One small gear opens and closes both jaws of a cone gripper by driving two racks on opposite sides. The racks' pitch lines lie 4 mm from the motor's axis, and their teeth will be cut to match. From the frame's face, the motor shaft stands out 12 mm; it is Ø4 mm, with a flat 1.5 mm from its axis over the last 10 mm, and the racks lie from 3.3 to 20 mm. Each jaw travels 16 mm and grips with 35 N, at most 50 N, while the motor can give 0.45 Nm. The gear runs in a little food-grade grease, and 1,000 are needed per year.

The racks fix the pitch diameter at 8 mm, so the open choice is tooth size. Module 1 would give eight teeth and leave only 0.75 mm of metal over the Ø4 mm bore. Module 0.5 gives 16 teeth and 1.4 mm.

The small teeth are strong enough. The gear is 10 mm long and meshes over 8.7 mm, so 50 N makes about 50 / (8.7 × 0.5 × 0.295) = 39 MPa at the root. C45 takes that without hardening. Gripping at 50 N on both racks needs 0.4 Nm, within the motor's 0.45 Nm.

The bore has a flat that matches the shaft's, so torque doesn't rely on a bond alone. The teeth are thinned for 0.04 mm of backlash, enough to run freely between two racks. Blanks are turned, broached and then hobbed.

CAD program (CadQuery, mm):

```python
"""Pinion. Z runs along the motor's axis, away from the motor; the frame's face is at Z = 96."""

import math
import cadquery as cq

MODULE = 0.5
PINION_TEETH = 16
PINION_Z = (98, 108)


def polar(r, angle):
    return r * math.cos(math.radians(angle)), r * math.sin(math.radians(angle))


PINION_BORE, PINION_FLAT = 4, 1.5
PITCH_R, BACKLASH = MODULE * PINION_TEETH / 2, 0.04


def pinion_bore():
    y = math.sqrt((PINION_BORE / 2) ** 2 - PINION_FLAT**2)
    return (
        cq.Workplane("XY", origin=(0, 0, PINION_Z[0]))
        .moveTo(PINION_FLAT, -y)
        .lineTo(PINION_FLAT, y)
        .threePointArc((-PINION_BORE / 2, 0), (PINION_FLAT, -y))
        .close()
        .extrude(PINION_Z[1] - PINION_Z[0])
    )


base, root, tip = PITCH_R * math.cos(math.radians(20)), PITCH_R - 1.25 * MODULE, PITCH_R + MODULE
involute = lambda r: math.degrees(math.tan(math.acos(base / r)) - math.acos(base / r))
half = lambda r: 90 / PINION_TEETH - math.degrees(BACKLASH / 2 / PITCH_R) + involute(PITCH_R) - involute(r)

pitch_angle = 360 / PINION_TEETH
outline = cq.Workplane("XY", origin=(0, 0, PINION_Z[0])).moveTo(*polar(root, -half(base)))
for i in range(PINION_TEETH):
    angle = i * pitch_angle
    right, left = ([polar(r, angle + way * half(r)) for r in (base, PITCH_R, tip)] for way in (-1, 1))
    outline = (
        outline.lineTo(*right[0])
        .threePointArc(right[1], right[2])
        .threePointArc(polar(tip, angle), left[2])
        .threePointArc(left[1], left[0])
        .lineTo(*polar(root, angle + half(base)))
        .threePointArc(
            polar(root, angle + pitch_angle / 2),
            polar(root, angle + pitch_angle - half(base)),
        )
    )

result = outline.close().extrude(PINION_Z[1] - PINION_Z[0]).cut(pinion_bore())
```
